Body of a pneumatic two-jaw gripper; 3,000 a year. Datum: centre of the jaw-side face, x along jaw travel, z up.

- Steel T-jaws: ribs 17.95 mm wide from z 5.525 to 14.975, necks 10.8; ends at x ±32, sliding 3 mm out.
- Piston: 28 mm bore, z 19 to 33, 8 bar. Bush, 12.04 mm, pressed through its floor.
- Cover: 34.8 x 36 x 4.9 on z 33; M3 at (±9, ±15), pin at (-14, 14.5).
- Adapter at z 38: M5, or M4 from below, at (±21, ±13.5); 4 mm dowels at (±21, 0).
- Side y -18, z 20: M4 through at x ±21, dowels at x ±10.
- M5 air ports on both sides; cover air at (±14, ±10).
- Brackets on x ±26: M3 at (y, z) (-6.3, 29.3±3.7), (6.3, 29.3); 8 mm switches at x ±31 view the jaws.
- Plate below: M2 at (±6, ±8.5).
- Cams in the jaws trip the switches; their M2 locking screws, at x ±30.2, z 11.5 with the jaws closed, take a key from the side.
- Type plates at x 0: 24 x 9 mm on y -18, z 12; 20.5 x 5 mm on y 18, z 25.5.
- Jaw grip 200 N. Dusty air.

Cylinder and jaw guide must stay square to each other, so both are cut in one block, milled from 7075-T6 bar. Steel jaws would score bare aluminium; the body is hard anodised. The coat adds 0.0125 mm to each face, so guide and bore are cut 0.025 mm over size. The dowel holes and the bush's seat are cut to their finished 4 and 12 mm, which the coat would close to 3.975 and 11.975 mm: they are masked before anodising, and the threads with them. They stay bare, and the 12.04 mm bush keeps its 0.04 mm of interference, where a coated seat would make it 0.065 mm.

The block is 64 x 36 x 38 mm. The guide's 11 mm neck lets a 16 mm T-slot cutter with an 8 mm shank reach the 18 mm groove with 0.5 mm to spare.

Each mounting hole is 4.2 mm: the tap drill for M5 and clearance for M4. The M4 heads need 7.4 mm counterbores, which leave 0.8 mm beside the guide. Upright 2 mm drillings join the ports to the cover; on the -x side they continue to a cross drilling at the cylinder floor. Half-round pockets in the ends let the switches see the jaws.

The part in CadQuery (millimetres):

```python
"""Housing."""

from math import radians, tan
import cadquery as cq

TAP_DRILL = {2: 1.6, 2.5: 2.05, 3: 2.5, 4: 3.3, 5: 4.2}
EDGE = 0.4  # edge chamfer
SINK = 0.3  # chamfer at the mouth of a hole
LENGTH, WIDTH, HEIGHT = 64, 36, 38
CYLINDER_LENGTH, SHOULDER_Z = 52, 21
END_WIDTH, BEVEL = 29.5, 5.5
RECESS_LENGTH, RECESS_DEPTH = 35, 5
SEAT_Z = HEIGHT - RECESS_DEPTH
NECK_WIDTH, GUIDE_WIDTH = 11, 18
LIP_Z, ROOF_Z = 5.5, 15
GUIDE_Z = (LIP_Z + ROOF_Z) / 2
NOTCH_Z, NOTCH_HEIGHT, NOTCH_DEPTH = 12, 4, 2.5
COAT = 0.025  # hard anodising; dowel holes, the bush's seat and threads are masked from it
GROWTH = COAT / 2  # what it adds to a face; guide and cylinder are cut so much deeper, and have their sizes once coated
BORE = 28
FLOOR_Z = 19
BORE_LEAD, LEAD_ANGLE = 0.7, 30
BUSH_SEAT = 12
MOUNT_X, MOUNT_Y = 21, 13.5
MOUNT_THREAD, BOLT_HOLE, BOLT_SEAT = 10, 4.2, 7.4
BOLT_SEAT_Z, SIDE_SEAT_DEPTH = 24, 10  # depths of the counterbores
CROSS_Z, SIDE_DOWEL_X = 20, 10
DOWEL, DOWEL_DEPTH = 4, 5
DOWEL_PILOT, DOWEL_PILOT_DEPTH = 3.8, 5.6
PORT_X, PORT_Z = 14.5, 28
PORT_THREAD, PORT_DRILL = 6.7, 9
RISER_X, RISER_Y, RISER = 14, 10, 2  # upright drillings from the air ports to the cover
FEED_Z, GREASE_Z = 19.5, 11.5
FEED, PLUG_THREAD, PLUG_DRILL = 2.2, 5.5, 7
FEED_DEPTH = WIDTH / 2 + RISER_Y + FEED / 2
FRONT_LABEL, BACK_LABEL = (24, 9, 12), (20.5, 5, 25.5)
LABEL_POCKET = 0.4
LABEL_PLAY = 0.2
COVER_SCREW_X, COVER_SCREW_Y = 9, 15
COVER_THREAD, COVER_DRILL, COVER_SINK = 6, 7, 0.1
PIN_X = -RISER_X
PIN_Y = 14.5
PIN_HOLE, PIN_HOLE_DEPTH = 2.3, 1.5
PLATE_SCREW_X = 6
PLATE_SCREW_Y = 8.5
PLATE_THREAD, PLATE_DRILL = 3.8, 4.4
BRACKET_Z = 29.3
BRACKET_SCREW_Y, BRACKET_SCREW_PITCH = 6.3, 7.4
BRACKET_THREAD, BRACKET_DRILL = 5.5, 6.3
BRACKET_SCREWS = [(-BRACKET_SCREW_Y, BRACKET_SCREW_PITCH / 2), (-BRACKET_SCREW_Y, -BRACKET_SCREW_PITCH / 2), (BRACKET_SCREW_Y, 0)]
SIDES = (1, -1)


def corners(x, y):
    """The four places of a pattern that is symmetric both ways."""
    return [(x, y), (-x, y), (-x, -y), (x, -y)]


def mouth(point, outward, x_dir=(1, 0, 0)):
    """The workplane of holes: a point on the face, and the way out of it."""
    return cq.Workplane(cq.Plane(point, x_dir, outward))


def side_mouth(side, z):
    return mouth((0, side * WIDTH / 2, z), (0, side, 0))


def plain_holes(body, face, points, d, depth):
    return body.copyWorkplane(face).pushPoints(points).hole(d, depth)


def sunk_holes(body, face, points, d, depth, sink=SINK):
    return body.copyWorkplane(face).pushPoints(points).cskHole(d, d + 2 * sink, 90, depth)


def tapped_holes(body, face, points, size, thread, drill, sink=SINK):
    body = sunk_holes(body, face, points, size, thread, sink)
    return plain_holes(body, face, points, TAP_DRILL[size], drill)


def dowel_holes(body, face, points):
    body = sunk_holes(body, face, points, DOWEL, DOWEL_DEPTH)
    return plain_holes(body, face, points, DOWEL_PILOT, DOWEL_PILOT_DEPTH)


def symmetric(half):
    """The closed outline of which half, the side at +x, is given counterclockwise."""
    return [*half, *[(-x, y) for x, y in reversed(half)]]


inner, outer = CYLINDER_LENGTH / 2, LENGTH / 2
lug = (
    cq.Workplane("XY")
    .polyline([(inner, -WIDTH / 2), (outer, -END_WIDTH / 2), (outer, END_WIDTH / 2), (inner, WIDTH / 2)])
    .close()
    .extrude(SHOULDER_Z)
    .faces(">Z")
    .edges("not <X")
    .chamfer(EDGE)
)

# Cylinder section, with the recess for the cover
housing = (
    cq.Workplane("XY", origin=(0, 0, SHOULDER_Z))
    .box(CYLINDER_LENGTH, WIDTH, HEIGHT - SHOULDER_Z, centered=(True, True, False))
    .edges("|Z")
    .chamfer(EDGE)
    .cut(cq.Workplane("XY", origin=(0, 0, HEIGHT)).box(RECESS_LENGTH, WIDTH, 2 * RECESS_DEPTH))
)
housing = (
    housing.edges()
    .filter(
        lambda e: abs(e.Center().y) > WIDTH / 2 - 0.01
        and abs(e.Center().x) < RECESS_LENGTH / 2 + 0.01
        and e.Center().z > SEAT_Z - 0.01
    )
    .chamfer(EDGE)
)
housing = housing.faces(">Z").edges().chamfer(EDGE)

# Guide section: tapered ends, bevels and the T-slot
housing = (
    housing.union(cq.Workplane("XY").box(CYLINDER_LENGTH, WIDTH, SHOULDER_Z, centered=(True, True, False)))
    .union(lug)
    .union(lug.mirror("YZ"))
)
neck, wall, lip, roof = NECK_WIDTH / 2, GUIDE_WIDTH / 2 + GROWTH, LIP_Z - GROWTH, ROOF_Z + GROWTH
guide = (
    cq.Workplane("YZ", origin=(-outer, 0, 0))
    .polyline(symmetric([(neck + EDGE, 0), (neck, EDGE), (neck, lip - EDGE), (neck + EDGE, lip), (wall, lip), (wall, roof)]))
    .close()
    .extrude(LENGTH)
)
bevel = (
    cq.Workplane("YZ", origin=(-outer, 0, 0))
    .polyline([(WIDTH / 2 - BEVEL, 0), (WIDTH / 2, 0), (WIDTH / 2, BEVEL)])
    .close()
    .extrude(LENGTH)
)
housing = housing.cut(guide).cut(bevel).cut(bevel.mirror("XZ"))

# Pockets through which the sensors see the cams
housing = housing.cut(
    cq.Workplane("XY").pushPoints([(outer, 0), (-outer, 0)]).circle(NECK_WIDTH / 2).extrude(SHOULDER_Z)
)

# Lead-in round both mouths of the T-slot
for side in SIDES:
    for width, height in ((NECK_WIDTH, HEIGHT), (GUIDE_WIDTH, ROOF_Z - LIP_Z)):
        housing = housing.cut(
            cq.Workplane(cq.Plane((side * outer, 0, GUIDE_Z), (0, 1, 0), (-side, 0, 0)))
            .rect(width + 2 * EDGE, height + 2 * EDGE)
            .extrude(2 * EDGE, taper=45)
        )

# Notches through which a key reaches the cams' locking screws, and the ends' lower chamfer
half = [(0, NOTCH_HEIGHT / 2 + EDGE), (-EDGE, NOTCH_HEIGHT / 2), (-NOTCH_DEPTH, NOTCH_HEIGHT / 2)]
notch = (
    cq.Workplane("XZ", origin=(0, WIDTH / 2, 0))
    .polyline([(outer + x, NOTCH_Z + z) for x, z in [*half, *[(x, -z) for x, z in reversed(half)]]])
    .close()
    .extrude(WIDTH)
)
end_chamfer = (
    cq.Workplane("XZ", origin=(0, WIDTH / 2, 0))
    .polyline([(outer - EDGE, 0), (outer, 0), (outer, EDGE)])
    .close()
    .extrude(WIDTH)
)
for tool in (notch, end_chamfer):
    housing = housing.cut(tool).cut(tool.mirror("YZ"))

# Cylinder and the bush's seat, each with a lead-in, and the hole for the cover's pin
bore, seat, lead = BORE / 2 + GROWTH, BUSH_SEAT / 2, BORE_LEAD * tan(radians(LEAD_ANGLE))
housing = housing.cut(
    cq.Workplane("XZ")
    .polyline([(0, ROOF_Z), (seat, ROOF_Z), (seat, FLOOR_Z - SINK), (seat + SINK, FLOOR_Z), (bore, FLOOR_Z), (bore, SEAT_Z - BORE_LEAD), (bore + lead, SEAT_Z), (0, SEAT_Z)])
    .close()
    .revolve(360, (0, 0, 0), (0, 1, 0))
)
top = mouth((0, 0, HEIGHT), (0, 0, 1))
cover_seat = mouth((0, 0, SEAT_Z), (0, 0, 1))
bottom = mouth((0, 0, 0), (0, 0, -1))
housing = sunk_holes(housing, cover_seat, [(PIN_X, PIN_Y)], PIN_HOLE, PIN_HOLE_DEPTH)

# Base mounting
housing = tapped_holes(housing, top, corners(MOUNT_X, MOUNT_Y), 5, MOUNT_THREAD, HEIGHT - BOLT_SEAT_Z)
housing = plain_holes(housing, bottom, corners(MOUNT_X, MOUNT_Y), BOLT_SEAT, BOLT_SEAT_Z)
housing = dowel_holes(housing, top, [(side * MOUNT_X, 0) for side in SIDES])

# Side mounting
mounts = [(side * MOUNT_X, 0) for side in SIDES]
housing = sunk_holes(housing, side_mouth(-1, CROSS_Z), mounts, BOLT_HOLE, WIDTH)
housing = sunk_holes(housing, side_mouth(1, CROSS_Z), mounts, BOLT_SEAT, SIDE_SEAT_DEPTH)
housing = dowel_holes(housing, side_mouth(-1, CROSS_Z), [(side * SIDE_DOWEL_X, 0) for side in SIDES])

# Air ports on both long faces
for side in SIDES:
    housing = tapped_holes(housing, side_mouth(side, PORT_Z), [(PORT_X, 0), (-PORT_X, 0)], 5, PORT_THREAD, PORT_DRILL)

# Upright drillings from the cover's seat: at +x the air enters the cylinder through the cover, at -x it goes down to a cross drilling that opens at the cylinder's floor
housing = plain_holes(housing, cover_seat, [(RISER_X, side * RISER_Y) for side in SIDES], RISER, SEAT_Z - PORT_Z)
housing = plain_holes(housing, cover_seat, [(-RISER_X, side * RISER_Y) for side in SIDES], RISER, SEAT_Z - FEED_Z)
housing = tapped_holes(housing, side_mouth(1, FEED_Z), [(-RISER_X, 0)], 4, PLUG_THREAD, PLUG_DRILL)
housing = plain_holes(housing, side_mouth(1, FEED_Z), [(-RISER_X, 0)], FEED, FEED_DEPTH)

# Greasing hole, which opens into the middle of the guide
housing = tapped_holes(housing, side_mouth(1, GREASE_Z), [(0, 0)], 4, PLUG_THREAD, WIDTH / 2)

# Threads for cover, plate and brackets
housing = tapped_holes(housing, cover_seat, corners(COVER_SCREW_X, COVER_SCREW_Y), 3, COVER_THREAD, COVER_DRILL, COVER_SINK)
housing = tapped_holes(housing, bottom, corners(PLATE_SCREW_X, PLATE_SCREW_Y), 2, PLATE_THREAD, PLATE_DRILL)
for side in SIDES:
    end = mouth((side * inner, 0, BRACKET_Z), (side, 0, 0), x_dir=(0, 1, 0))
    housing = tapped_holes(housing, end, BRACKET_SCREWS, 3, BRACKET_THREAD, BRACKET_DRILL)

# Pockets for the type plates
for side, (length, height, level) in ((-1, FRONT_LABEL), (1, BACK_LABEL)):
    housing = housing.cut(
        side_mouth(side, level)
        .slot2D(length + 2 * LABEL_PLAY, height + 2 * LABEL_PLAY)
        .extrude(-LABEL_POCKET)
    )

result = housing
```
